- For shipping, this part ties a dispenser's lowered pump to its plate carrier. The user removes it before first use and keeps it on the machine's rear wall, so it must be noticed.
- Datum: the carrier's top face, z 0.
- Pump: an upright face with one M3 thread at z 26.5. The tube cassette, which fills the room in front of this face, is taken out first.
- Carrier: one M3 thread in its top face, 25.5 to one side of the pump's thread, measured along the pump's face. The carrier can be set at any distance from that face. A fence 4 high stands on its top face and ends 12 from the thread, on the pump's side; the pump's face passes over it.
- Rear wall: two M3 threads side by side, 25.5 apart, 24.5 above the machine's underside. The underside is 12 above the bench.
- Shock in transit, taken as 10 g: the carrier, about 0.3 kg, pulls with 30 N square to the pump's face.
- Quantity: 1,000 a year.

Two threads, one in an upright face and one in a level face, call for an angle. It is laser cut from 2 mm steel, folded once and powder coated red, so that nobody starts the machine with it in place.

The angle is 35.5 mm wide, with two 3.4 mm holes 25.5 mm apart in each flange. Shipping uses a diagonal pair: one upper hole on the pump, and the lower hole at the other end on the carrier. The two upper holes also fit the rear wall. There the foot reaches under the machine and still stands 10 mm above the bench.

The upper holes sit 26.5 mm above the foot's underside. The foot's holes are 11 mm from the upright's outer face, so a driver reaches the screw from above, and that outer face clears the end of the carrier's fence by 1 mm. At 12 mm the two would meet with no gap, and the powder coat and the fold's tolerance could use up the 0.2 mm of play in the hole.

The carrier's 30 N bends the foot most at its holes: 30 × 25.5 / (28.7 × 2² / 6) = 40 MPa, which mild steel bears easily.

CAD program (build123d, mm):

```python
"""Transport lock."""

from build123d import *

UP = (0, 0, 1)
DOWN = (0, 0, -1)
FRONT = (1, 0, 0)
BACK = (-1, 0, 0)
SIDES = (-1, 1)
CUT = Mode.SUBTRACT
CLEAR = {3: 3.4, 4: 4.5}
FLANGE_Z = 66
BASE_T = 4
BASE_Z = FLANGE_Z + BASE_T
RAIL_H = 13
SLIDE_Z = BASE_Z + RAIL_H
SADDLE_T = 4
CARRIER_AT = (91, 74, SLIDE_Z + SADDLE_T)
CARRIER_T = 7
LIFT_TRAVEL = 24
PUMP_AT = (40, -83, 150)
NOSE_Y = 54.5
NOSE_Z = -3
LOCK_SEAT = (-6.5, NOSE_Y, NOSE_Z - 2.5)  # the transport lock's thread


def at(way, points):
    """Places whose z axis points that way."""
    return [Plane(p, x_dir=UP if way[2] == 0 else FRONT, z_dir=way).location for p in points]


def both(size):
    return -size / 2, size / 2


def rod(d, z, d_end=None, mode=Mode.ADD):
    """A cylinder or cone from z[0] to z[1] at the open locations."""
    with Locations(at(UP if z[1] > z[0] else DOWN, [(0, 0, z[0])])):
        if d_end:
            Cone(d / 2, d_end / 2, abs(z[1] - z[0]), align=(Align.CENTER, Align.CENTER, Align.MIN), mode=mode)
        else:
            Cylinder(d / 2, abs(z[1] - z[0]), align=(Align.CENTER, Align.CENTER, Align.MIN), mode=mode)


def holes(places, d, depth):
    with Locations(places):
        rod(d, (0, -depth), mode=CUT)


def folded(plane, points, t, span):
    """A strip of thickness t along the middle line through points, bent to an inside radius of t."""
    with BuildSketch(plane.offset(span[0])) as section:
        with BuildLine():
            FilletPolyline(points, radius=1.5 * t)
        trace(line_width=t)
    extrude(section.sketch, span[1] - span[0], plane.z_dir)


LOCK_T = 2
LOCK_FOOT = 11  # from the upright's outer face to the foot's holes; at 12 that face would meet the carrier's fence
LOCK_EDGE = 5
LOCK_THREADS = [(s * 32, -33) for s in SIDES]
LOCK_PITCH = CARRIER_AT[0] + LOCK_THREADS[0][0] - PUMP_AT[0] - LOCK_SEAT[0]
LOCK_H = PUMP_AT[2] - LIFT_TRAVEL + LOCK_SEAT[2] - CARRIER_AT[2] - CARRIER_T

t = LOCK_T
with BuildPart() as lock:
    folded(Plane.XZ, [(t / 2, LOCK_H + LOCK_EDGE), (t / 2, t / 2), (LOCK_FOOT + LOCK_EDGE, t / 2)], t, both(LOCK_PITCH + 2 * LOCK_EDGE))
    holes(at(BACK, [(0, y, LOCK_H) for y in both(LOCK_PITCH)]), CLEAR[3], t)
    holes([(LOCK_FOOT, y, t) for y in both(LOCK_PITCH)], CLEAR[3], t)

result = lock.part
```
